A drag chain, 35 mm wide, lies along the top of a beam and has to go on lying level where the beam ends. Take the beam's end and its top face as datum. A guide module runs on for another 428 mm before its wider end block begins; the module's top lies 14 mm below the datum face, its front face has a slot for M4 nuts, 20 mm below the datum face, and the chain's middle is 20 mm in front of that face. Chain and cables weigh well under 1 kg over this length, but they roll on and off at 0.5 m/s, half the speed of the head that pulls them. One is needed for each of 100 machines a year.

The chain needs a level floor and the module offers one slot, so an angle is enough: DC01 sheet, 2 mm, cut by laser and bent once.

The floor is 37 deep, so all but about 2 mm of the chain's width rests on it, and its top is level with the beam, so that links meet no step. The other leg hangs to 26 mm below the top, and its last 12 mm lie on the module's face. Three 4.5 mm holes, 190 mm apart and 20 mm below the top, meet the slot.

It is 424 long, which leaves 2 mm to the beam and 2 mm to the end block.

Even 10 N on the floor's outer edge makes only 10 x 37 = 370 N mm at the bend, spread over 424 mm. The 2 mm sheet is chosen to stay flat and to stand knocks, not for strength.

CAD program (CadQuery, mm):

```python
"""Chain tray.

x = 0 is the middle of its length, 214 from the beam's end; y = 0 is the module's front face, with the floor toward -y; z = 0 is the beam's top face.
"""

import cadquery as cq

CLEARANCE = {3: 3.4, 4: 4.5, 5: 5.5, 6: 6.6, 8: 9}
THIN = 2
BEAM_W, BEAM_H = 40, 80
BEAM_SLOTS = (-20, 20)
BEAM_Z = 774
BEAM_TOP = BEAM_Z + BEAM_H / 2
MODULE_Z = 780
FRONT_SLOT = BEAM_Z + BEAM_SLOTS[1] - MODULE_Z
TRAY_L = 424
TRAY_FLOOR = -BEAM_W + 3
TRAY_LIP = -26
TRAY_HOLES = [(x, MODULE_Z + FRONT_SLOT - BEAM_TOP) for x in (-190, 0, 190)]

# The bend has an inner radius of THIN and an outer radius of 2 * THIN.
tray = (
    cq.Workplane("YZ")
    .moveTo(TRAY_FLOOR, -THIN)
    .lineTo(-2 * THIN, -THIN)
    .tangentArcPoint((-THIN, -2 * THIN), relative=False)
    .lineTo(-THIN, TRAY_LIP)
    .lineTo(0, TRAY_LIP)
    .lineTo(0, -2 * THIN)
    .tangentArcPoint((-2 * THIN, 0), relative=False)
    .lineTo(TRAY_FLOOR, 0)
    .close()
    .extrude(TRAY_L / 2, both=True)
)

holes = cq.Workplane("XZ").pushPoints(TRAY_HOLES).circle(CLEARANCE[4] / 2).extrude(THIN)

result = tray.cut(holes)
```
